A hand-worked citrus press needs a foot that carries its column and stands loose on a counter, on four bought rubber feet 20 mm across and 10 mm high, each with an M4 screw. Measured from the counter and the column's axis, the 22 mm column ends at 28 mm in a 118° cone with an M10 thread up its middle, and has a flat on its back, 9.5 mm from the axis and centred at 42 mm, by which its heading must be set; a glass 75 mm wide stands on the counter with its centre 80 mm in front, and everything has to stay within 200 × 260 mm and below 110 mm. The user presses with up to 300 N, 350 mm in front of the column, while holding this part down with the other hand; it gets wet with juice, should be light enough to carry, and 30,000 are needed a year.

The glass stands on the counter, so the plan is a horseshoe with an 84 mm bay. Its legs carry the front feet 186 mm forward, against tipping.

The load is 300 N × 350 mm = 105 Nm at the column. Grey iron, sand cast without a core, takes that cheaply, and powder coat keeps juice off it. The underside is hollow, with 4 mm walls to save weight. The corners stay solid for the M4 threads.

A tapered pedestal, 37 mm square at its foot, rises to 58 mm and gives the column almost 28 mm of straight socket. The socket's drilled 118° point seats the column's cone, and a countersunk M10 bolt pulls it down from below. An M8 set screw through the back bears on the flat. Underneath, two 4 mm ribs lead the moment out to the walls, and a pad between them backs the bolt.

The sides slope 9° and the pedestal 6°, so the casting leaves its mould easily.

The part in CadQuery (millimetres):

```python
"""Base."""

from math import acos, atan2, cos, hypot, sin, sqrt
import cadquery as cq

REAM = 0.3  # left on a diameter for the reamer
TAPPED = {4: (0.7, 9, 11), 6: (1, 13, 15), 10: (1.5, 23, 27)}  # thread: pitch, depth tapped, depth drilled
COLUMN_D = 22
COLUMN_Z = 28
SOCKET_FOOT = COLUMN_Z + 2.3  # where the 118 degree point of the column's drilled socket begins
RAM_X = 80
BOLT_HEAD = 22.4
BOLT_HOLE = 11
BOLT_SEAT_Z = 18
SET_D = 8
FLAT_Z = 42
FOOT_H = 10
FOOT_SCREW_D = 4
FEET = [(x, side * y) for x, y in ((-10, 69), (186, 73)) for side in (-1, 1)]
BASE_TOP, BASE_WALL, BASE_SLOPE = 31, 4, 9
BASE_BACK, BASE_HEEL, BASE_WAIST, BASE_TOE = -31, (-19, 78), (115, 90.5), (198, 87.5)
BAY_R, BAY_MOUTH = 42, 58.5  # the bay for the glass
PEDESTAL_FOOT, PEDESTAL_SLOPE, PEDESTAL_TOP = 37, 6, 58
CEILING, PADS, RIB_T, RIB_Y, RIB_Z, BOLT_PAD_W = BASE_TOP - BASE_WALL, (23, 27), 4, 17, 14, 28


def from_below(z):
    return cq.Workplane(cq.Plane((0, 0, z), (1, 0, 0), (0, 0, -1)))


def drafted(outline, height, edge, angle):
    """An outline on the parting plane, raised with draft, its edges rounded."""
    return (
        cq.Workplane("XY")
        .placeSketch(outline)
        .extrude(height, taper=angle)
        .faces(">Z")
        .edges()
        .fillet(edge)
    )


def leg_normal():
    """The direction from the bay's centre to where a leg leaves the bay."""
    turn = atan2(BAY_MOUTH, BASE_TOE[0] - RAM_X) + acos(BAY_R / hypot(BASE_TOE[0] - RAM_X, BAY_MOUTH))
    return cq.Vector(cos(turn), sin(turn))


def horseshoe():
    normal = leg_normal()
    x, y = RAM_X + BAY_R * normal.x, BAY_R * normal.y  # where the legs leave the bay
    return (
        cq.Workplane("XY")
        .moveTo(*BASE_HEEL)
        .threePointArc(BASE_WAIST, BASE_TOE)
        .lineTo(BASE_TOE[0], BAY_MOUTH)
        .lineTo(x, y)
        .threePointArc((RAM_X - BAY_R, 0), (x, -y))
        .lineTo(BASE_TOE[0], -BAY_MOUTH)
        .lineTo(BASE_TOE[0], -BASE_TOE[1])
        .threePointArc((BASE_WAIST[0], -BASE_WAIST[1]), (BASE_HEEL[0], -BASE_HEEL[1]))
        .threePointArc((BASE_BACK, 0), BASE_HEEL)
        .close()
    )


def base_plan():
    return (
        cq.Sketch()
        .face(horseshoe().val())
        .vertices()
        .filter(lambda v: abs(v.Y) > BAY_MOUTH - 1)
        .fillet(6)
        .reset()
    )


def base_body():
    pedestal = cq.Sketch().rect(PEDESTAL_FOOT, PEDESTAL_FOOT).vertices().fillet(5).reset()
    body = drafted(base_plan(), BASE_TOP - FOOT_H, 2, BASE_SLOPE).translate((0, 0, FOOT_H))
    column_foot = drafted(pedestal, PEDESTAL_TOP - BASE_TOP + 1, 1.5, PEDESTAL_SLOPE)
    reach = PEDESTAL_FOOT / 2 + 1
    # the edges where the pedestal stands on the base
    roots = cq.selectors.BoxSelector(
        (-reach, -reach, BASE_TOP - 0.1), (reach, reach, BASE_TOP + 0.1), boundingbox=True
    )
    return body.union(column_foot.translate((0, 0, BASE_TOP - 1))).edges(roots).fillet(2.5)


def hanging(width, z):
    """The section of a rib or pad that hangs from the base's ceiling."""
    half = [(width / 2, z), (width / 2 + 0.5, CEILING), (width / 2 + 4, CEILING)]
    points = half + [(0, BASE_TOP)] + [(-x, y) for x, y in reversed(half)]
    return (
        cq.Sketch()
        .polygon(points + points[:1])
        .vertices()
        .filter(lambda v: abs(abs(v.X) - width / 2 - 0.5) < 0.1)
        .fillet(3)
        .reset()
    )


def meet(c1, r1, c2, r2):
    """The point r1 from c1 and r2 from c2, to the left on the way from c1 to c2."""
    way = c2 - c1
    along = (way.Length**2 + r1**2 - r2**2) / (2 * way.Length)
    ahead = way.normalized()
    return c1 + ahead * along + cq.Vector(-ahead.y, ahead.x) * sqrt(r1**2 - along**2)


def toward(start, end, distance):
    return start + (end - start).normalized() * distance


def hollow_plan():
    """The horseshoe inside its wall, with rounded corners."""
    r = 6
    heel, toe, bay = cq.Vector(*BASE_HEEL), cq.Vector(*BASE_TOE), cq.Vector(RAM_X, 0)
    heel_pad, toe_pad = PADS  # the corners stay solid, for the feet
    back_arc = cq.Edge.makeThreePointArc(cq.Vector(BASE_HEEL[0], -BASE_HEEL[1]), cq.Vector(BASE_BACK, 0), heel)
    side_arc = cq.Edge.makeThreePointArc(heel, cq.Vector(*BASE_WAIST), toe)
    back, back_r = back_arc.arcCenter(), back_arc.radius() - BASE_WALL
    side, side_r = side_arc.arcCenter(), side_arc.radius() - BASE_WALL
    bay_r = BAY_R + BASE_WALL
    normal = leg_normal()
    leg = cq.Vector(normal.y, -normal.x)

    # centres of the corner rounds, from the back to the mouth of the bay
    c1 = meet(back, back_r - r, heel, heel_pad + r)
    c2 = meet(heel, heel_pad + r, side, side_r - r)
    c3 = meet(side, side_r - r, toe, toe_pad + r)
    rise = (toe - bay).dot(normal) - bay_r - r
    c4 = bay + normal * (bay_r + r) + leg * ((toe - bay).dot(leg) - sqrt((toe_pad + r) ** 2 - rise**2))

    points = [
        toward(c1, back, -r),
        toward(c1, heel, r),
        toward(c2, heel, r),
        toward(c2, side, -r),
        toward(c3, side, -r),
        toward(c3, toe, r),
        toward(c4, toe, r),
        c4 - normal * r,
    ]
    centres = [c1, heel, c2, side, c3, toe, c4]
    middles = [
        toward(centre, (start + end) * 0.5, (start - centre).Length)
        for centre, start, end in zip(centres, points, points[1:])
    ]

    plan = cq.Workplane("XY").moveTo(points[0].x, points[0].y)
    for middle, end in zip(middles, points[1:]):
        plan = plan.threePointArc((middle.x, middle.y), (end.x, end.y))
    x, y = RAM_X + bay_r * normal.x, bay_r * normal.y
    plan = (
        plan.lineTo(x, y)
        .threePointArc((RAM_X - bay_r, 0), (x, -y))
        .lineTo(points[-1].x, -points[-1].y)
    )
    for middle, end in reversed(list(zip(middles, points))):
        plan = plan.threePointArc((middle.x, -middle.y), (end.x, -end.y))
    plan = plan.threePointArc((BASE_BACK + BASE_WALL, 0), (points[0].x, points[0].y)).close()
    return cq.Sketch().face(plan.val())


def base_hollow():
    # two ribs take the column's moment to the walls
    rib = cq.Workplane("YZ").placeSketch(hanging(RIB_T, RIB_Z)).extrude(RAM_X, both=True)
    # pad for the bolt, between them
    pad = cq.Workplane("XZ").placeSketch(hanging(BOLT_PAD_W, BOLT_SEAT_Z)).extrude(RIB_Y, both=True)

    hollow = (
        drafted(hollow_plan(), CEILING - FOOT_H, 3, BASE_SLOPE)
        .translate((0, 0, FOOT_H))
        .cut(rib.translate((0, -RIB_Y, 0)))
        .cut(rib.translate((0, RIB_Y, 0)))
        .cut(pad)
    )
    hollow = hollow.edges("|X").filter(lambda e: abs(e.Center().z - BOLT_SEAT_Z) < 0.1).fillet(2)
    return (
        hollow.edges()
        .filter(lambda e: abs(e.Center().y) < RIB_Y + RIB_T and e.BoundingBox().zlen > 8)
        .fillet(1.5)  # rib ends
    )


# the column's socket
socket = cq.Workplane("XY", origin=(0, 0, SOCKET_FOOT)).circle(COLUMN_D / 2).extrude(PEDESTAL_TOP)
set_screw = (
    cq.Workplane("YZ", origin=(-PEDESTAL_FOOT / 2, 0, FLAT_Z)).circle(SET_D / 2).extrude(PEDESTAL_FOOT / 2)
)
pitch, tapped, drilled = TAPPED[FOOT_SCREW_D]

base = (
    base_body()
    .cut(base_hollow())
    .cut(socket)
    .copyWorkplane(cq.Workplane("XY", origin=(0, 0, SOCKET_FOOT)))
    .cskHole(BOLT_HOLE, COLUMN_D - REAM, 118)
    .copyWorkplane(from_below(BOLT_SEAT_Z))
    .cskHole(BOLT_HOLE, BOLT_HEAD, 90)
    .cut(set_screw)
    .copyWorkplane(from_below(FOOT_H))
    .pushPoints(FEET)
    .cboreHole(FOOT_SCREW_D - pitch, FOOT_SCREW_D, tapped, drilled)
)

result = base
```
